In a machine skate's drive unit, this plate carries a gear motor on one face and three shaft bearings on the other.

Positions are from the countershaft's axis, forward and up; the bearings' loads are at rated torque, and a third higher at peak:
- Countershaft (0, 0): bearing 47 × 22 mm, 19 kN.
- Idler (82.7, -28.7): bearing 38 × 20 mm, 18 kN.
- Motor (127, -3): bearing 40 × 20 mm, 9 kN. The motor's face is 115 mm wide, with an 80 × 2.5 mm pilot and four M8 threads on a 100 mm circle, the first 15 degrees above the rearward line. Torque 345 N·m, 460 at peak.
- Three posts with 14 × 5.5 mm spigots and M8 screws, 48 mm from the motor's axis, at 60, 150 and 240 degrees from the same line.
- Chassis seat 44 mm up, from 80 forward to 80 rearward: M12 threads at 54 both ways, a 10 mm dowel at 71 forward. Screws come from below.
- Deck 63 mm up, pan 64 mm down, front wall 188 mm forward. The other drive unit's motor begins 77 mm rearward.
- Greased; 600 a year.

Three shafts must keep their centre distances under up to 25 kN each at peak torque, so all the seats are bored in one plate, in one clamping. I mill it from S355 plate faced on both sides, because the faces set the shafts square.

The widest bearing sets the thickness: 22 mm plus a 3 mm lip behind it makes 25 mm. The motor's pilot sits in an 80 mm recess, 3 mm deep. That still leaves a 2 mm lip behind the needle bearing on the same axis.

The outline is a disc of 59 mm radius round the motor's axis, just larger than the motor's face, with an arm to the countershaft. Only two pads touch the chassis seat; the edge between them is 2 mm lower. The M12 screws run up through the plate's height in 13.5 mm holes, with 5.75 mm of steel on each side. Counterbores sink the motor's screw heads, so the gears run clear of them.

The part in CadQuery (millimetres):

```python
"""Motor plate. x points rearward and y up, with the countershaft's axis at (0, 77); the motor's face is z = 0, the bearings' face z = 25."""

import math
import cadquery as cq

WALL_TOP = 140
DOUBLER_T = 20
DOUBLER_HALF_L = 80
DOUBLER_Z = WALL_TOP - DOUBLER_T
NOTCH_HALF_L = 44
SEAT_CUT = 1
FIRST_STAGE = (2.5, 25)
MOTOR_TEETH = 17
IDLER_TEETH = 24
WHEEL_TEETH = 46
SHAFT_Z, MOTOR_AT, MOTOR_TURN = 77, (-127, 74), -30  # the gear motor is turned so that its screws clear the idler's bearing
MOTOR_PLATE_T = 25
PLATE_END_R, PLATE_REAR, PLATE_TOP, PLATE_RELIEF, FOOT_Y, FOOT_Z = 59, 68, DOUBLER_Z + SEAT_CUT, 2, -67, 27
UNIT_SCREWS_Y = (-54, 54)
DOWEL_Y = -71
DOWEL = (10, 20)
POST_SPIGOT = (14, 6)
POST_R = 48
NEEDLE_BEARING = (25.02, 38, 20)
NEEDLE_LIP_D = 32
MOTOR_NEEDLES = (30.02, 40, 20)
MOTOR_LIP_D = 35
TAIL_BEARING, TAIL_LIP_D = (25, 47, 22), 41  # the countershaft's NKIS 25: it floats; a roller bearing in the drive unit's other plate locates the shaft
RING_PRESS = 0.02
SHAFT_SETBACK = 0.5
FLANGE_BOLT_CIRCLE = 100
PILOT_D = 80
PILOT_H = 2.5
CLEAR = {3: 3.4, 4: 4.5, 5: 5.5, 6: 6.6, 8: 9, 10: 11, 12: 13.5}
SINK_D, SINK = 14, 9  # counterbore for an M8 cap screw


def polar(radius, angles, centre=(0, 0)):
    return [(centre[0] + radius * math.cos(math.radians(a)), centre[1] + radius * math.sin(math.radians(a))) for a in angles]


def idler_place():
    """Below the line from the motor pinion to the wheel, in mesh with both."""
    near, far = (FIRST_STAGE[0] * (IDLER_TEETH + count) / 2 for count in (MOTOR_TEETH, WHEEL_TEETH))
    dx, dy = -MOTOR_AT[0], SHAFT_Z - MOTOR_AT[1]
    length = math.hypot(dx, dy)
    dip = math.acos((near**2 + length**2 - far**2) / (2 * near * length))
    return polar(near, [math.degrees(math.atan2(dy, dx) - dip)], MOTOR_AT)[0]


SHAFT_AT, IDLER_AT = (0, SHAFT_Z), idler_place()
NEEDLE_SEATS = [(MOTOR_AT, MOTOR_NEEDLES, MOTOR_LIP_D), (IDLER_AT, NEEDLE_BEARING, NEEDLE_LIP_D)]  # place, bearing, and the motor plate's lip behind it
SEATS = NEEDLE_SEATS + [(SHAFT_AT, TAIL_BEARING, TAIL_LIP_D)]
FLANGE_ANGLES = (45, 135, 225, 315)
MOTOR_SCREWS = polar(FLANGE_BOLT_CIRCLE / 2, [MOTOR_TURN + a for a in FLANGE_ANGLES], MOTOR_AT)
POSTS = polar(POST_R, [MOTOR_TURN + a for a in (90, 180, 270)], MOTOR_AT)
PLATE_PADS = [(-DOUBLER_HALF_L, -NOTCH_HALF_L), (NOTCH_HALF_L, PLATE_REAR)]


def unit_plate(thickness):
    """A drive unit's plate. Its two pads lie against the chassis seat, and the screws' heads against its foot."""
    (motor_y, motor_z), top = MOTOR_AT, PLATE_TOP - PLATE_RELIEF
    plate = (
        cq.Workplane("XY")
        .polyline([
            (motor_y, motor_z - PLATE_END_R),
            (FOOT_Y, motor_z - PLATE_END_R),
            (FOOT_Y, FOOT_Z),
            (PLATE_REAR, FOOT_Z),
            (PLATE_REAR, top),
            (motor_y, top),
        ])
        .close()
        .extrude(thickness)
    )
    plate = plate.union(cq.Workplane("XY").pushPoints([MOTOR_AT]).circle(PLATE_END_R).extrude(thickness))
    for start, end in PLATE_PADS:
        pad = cq.Workplane("XY").center((start + end) / 2, top).rect(end - start, 2 * PLATE_RELIEF).extrude(thickness)
        plate = plate.union(pad)
    return (
        plate.copyWorkplane(cq.Workplane("ZX", origin=(0, PLATE_TOP, thickness / 2)))
        .pushPoints([(0, y) for y in UNIT_SCREWS_Y])
        .hole(CLEAR[12])
        .pushPoints([(0, DOWEL_Y)])
        .hole(DOWEL[0] - RING_PRESS, DOWEL[1] / 2)
    )


def bearing_seat(at, d, depth, lip_d, length):
    """A seat that runs down from the bearings' face, with a lead-in, and the hole through its lip."""
    return (
        cq.Workplane("XZ", origin=(*at, MOTOR_PLATE_T))
        .polyline([(0, 0), (d / 2 + 0.5, 0), (d / 2, -0.5), (d / 2, -depth), (lip_d / 2, -depth), (lip_d / 2, -length), (0, -length)])
        .close()
        .revolve(360, (0, 0, 0), (0, 1, 0))
    )


plate = unit_plate(MOTOR_PLATE_T)
for at, (_, outside, width), lip_d in SEATS:
    plate = plate.cut(bearing_seat(at, outside - RING_PRESS, width, lip_d, MOTOR_PLATE_T))
plate = (
    plate.copyWorkplane(cq.Workplane("XY", origin=(0, 0, MOTOR_PLATE_T)))
    .pushPoints(MOTOR_SCREWS)
    .cboreHole(CLEAR[8], SINK_D, SINK)
    .pushPoints(POSTS)
    .cboreHole(8, POST_SPIGOT[0], POST_SPIGOT[1])
)
pilot = cq.Workplane("XY").pushPoints([MOTOR_AT]).circle(PILOT_D / 2).extrude(PILOT_H + SHAFT_SETBACK)

result = plate.cut(pilot)
```
